- Thumb piece for a toy controller's joystick; it also hides the opening that the stick moves in.
- Datum: the stick's pivot, heights along the upright stick.
- Lever: 4 mm round with two flats 3 mm apart, top at 14.5 mm.
- Travel: 25° each way on two axes.
- Opening in the face: 17.4 mm square with 5.5 mm corners, its upper edge 10.5 mm high. The raised rim round it reaches 13.3 mm.
- Below the face, everything within 10.6 mm of the pivot belongs to the joystick module, except above 5 mm round the lever. The shell is hollow to 12.9 mm.
- Load: a child's thumb, pushing and pulling; the cap must not come off in play.
- Needed: 200,000 a year.

The cap swings about the pivot, so its skirt is part of a sphere about the same point: 12.3 mm outside and 1 mm thick. It runs between module and shell at any tilt. At rest it covers the opening to its corners; at full tilt a gap shows on one side, 1.1 mm wide on one axis and 3.4 mm with the stick in a corner.

A 6.5 mm neck passes the opening with 0.2 mm left at 25° on one axis. Pushed on both axes at once, it strikes the opening's rounded corner at about 22° on each, 3° short of the travel asked for. A neck that passed there would be 4.4 mm thick and leave only 0.2 mm of wall round the lever, so no cap gives the full travel with this lever and this opening. The lead engineer has to choose between two ways out:
- The controller's program takes 20° as full travel on each axis, 2° before the neck strikes, because tolerances of shell, board and module shift that stop. No part changes, but the brief's 25° is given up.
- The front shell makes room. At 25° on both axes the neck reaches out 10.5 × 0.694 + 3.25 × 1.217 = 11.2 mm at the opening and 13.2 mm at the top of the rim. As one axis rides on the other, it also reaches 10.5 × 0.515 + 3.25 × 1.125 = 9.1 mm toward one side of the opening, which lies at 8.7 mm. An opening 18.6 mm square with 4 mm corners, and a rim 1.6 mm further out, would leave 0.2 mm at each. This cap would then need a skirt that reaches 8° further down, to cover the corners, and a pad 0.3 mm higher, to stay off the face.

The first is advised: it costs nothing, and the child still gets full command on both axes at once.

The thumb pad is 15 mm across, with its top at 22.5 mm, high enough to clear the rim when tilted. A shallow dish with 22 pimples gives grip.

The socket copies the lever's flats, so the cap can't turn, and two crush ribs hold it by friction. A core runs on up the neck to avoid a thick lump that would sink.

It is moulded in ABS. The neck is narrower than pad and skirt, so two side slides form it.

CAD program (build123d, mm):

```python
"""Stick cap."""

from functools import cache
from math import cos, radians, sin, tan
from build123d import *

DRAFT = 1
RIB_GRIP = 0.1
SKIRT_R, SKIRT_T, SKIRT_ANGLE, NECK_D, THUMB_D, THUMB_Z = 12.3, 1, 62, 6.5, 15, 22.5  # about the stick's pivot
LEVER_D, LEVER_FLATS, LEVER_SOCKET = 4, 3, (9, 14.5)  # thumb-stick module's shaft


def profile(corners, plane=Plane.XY):
    """A closed sketch through corners (u, v); a third number rounds that corner."""
    with BuildSketch() as sketch:
        Polygon(*[c[:2] for c in corners], align=None)
        for u, v, radius in (c for c in corners if len(c) == 3):
            fillet(sketch.vertices().sort_by_distance((u, v, 0))[0], radius)
    return plane * sketch.face()


def turned(corners, arc=360):
    """A section (r, z) revolved about Z."""
    return Solid.revolve(profile(corners, Plane.XZ), arc, Axis.Z)


def prism(corners, axis, start, end):
    """A section drawn across "x" (y, z), "y" (x, z) or "z" (x, y), extruded from start to end."""
    plane, way = {"x": (Plane.YZ, Vector(1, 0, 0)), "y": (Plane.XZ, Vector(0, 1, 0)), "z": (Plane.XY, Vector(0, 0, 1))}[axis]
    return Solid.extrude(Pos(way * start) * profile(corners, plane), way * (end - start))


def peg(diameter, start, end, x=0, y=0, draft=DRAFT):
    """A round boss or core pin along Z, narrowing from start to end."""
    tip = diameter / 2 - abs(end - start) * tan(radians(draft))
    return Pos(x, y) * turned([(0, start), (diameter / 2, start), (tip, end), (0, end)])


def polar(radius, angle):
    return radius * cos(radians(angle)), radius * sin(radians(angle))


def both_sides(*solids):
    return [*solids, *[s.mirror(Plane.YZ) for s in solids]]


def lever_section(grow=0):
    """The stick module's round shaft with two flats."""
    with BuildSketch() as section:
        Circle(LEVER_D / 2 + grow)
        Rectangle(LEVER_FLATS + 2 * grow, 2 * LEVER_D, mode=Mode.INTERSECT)
    return section.face()


@cache
def stick_cap_room():
    """Under the skirt and up the neck; the origin is the stick's pivot."""
    inner, (mouth, floor) = SKIRT_R - SKIRT_T, LEVER_SOCKET
    edge, rib = polar(inner, 90 - SKIRT_ANGLE), LEVER_FLATS / 2 - RIB_GRIP
    with BuildPart() as room:
        add(Solid.make_sphere(inner, angle1=90 - SKIRT_ANGLE))
        add(peg(2 * edge[0], edge[1], edge[1] - 2, draft=0))
        add(peg(NECK_D, inner + 1, mouth), mode=Mode.SUBTRACT)
        extrude(Pos(Z=mouth - 1) * lever_section(-0.02), floor - mouth + 1, dir=(0, 0, 1))
        add(peg(LEVER_FLATS - 0.6, floor - 1, THUMB_Z - 1.8, draft=0.6))
        add(both_sides(prism([(rib + 0.3, mouth + 0.3), (rib + 0.3, floor), (rib, floor), (rib, mouth + 1.2)], "y", -0.25, 0.25)), mode=Mode.SUBTRACT)  # crush ribs
    return room.solid()


@cache
def make_stick_cap():
    thumb, neck = THUMB_D / 2, NECK_D / 2
    with BuildPart() as cap:
        add(Solid.make_sphere(SKIRT_R, angle1=90 - SKIRT_ANGLE - 2))
        add(peg(2 * SKIRT_R * sin(radians(SKIRT_ANGLE)), 0, SKIRT_R + 1, draft=0), mode=Mode.INTERSECT)  # blunt rim
        revolve(profile([(0, SKIRT_R - 2), (neck, SKIRT_R - 2), (neck, THUMB_Z - 3, 1.2), (thumb, THUMB_Z - 2.2, 0.6), (thumb - 0.1, THUMB_Z, 1.1), (thumb - 2, THUMB_Z),
                         (thumb - 2.4, THUMB_Z - 0.4), (0, THUMB_Z - 0.4)], Plane.XZ), Axis.Z)
        for radius, count in ((4.1, 14), (2.4, 8)):  # pimples for the thumb
            with PolarLocations(radius, count):
                add(peg(1.1, THUMB_Z - 0.5, THUMB_Z - 0.15, draft=30))
        add(stick_cap_room(), mode=Mode.SUBTRACT)
    return cap.part


result = make_stick_cap()
```
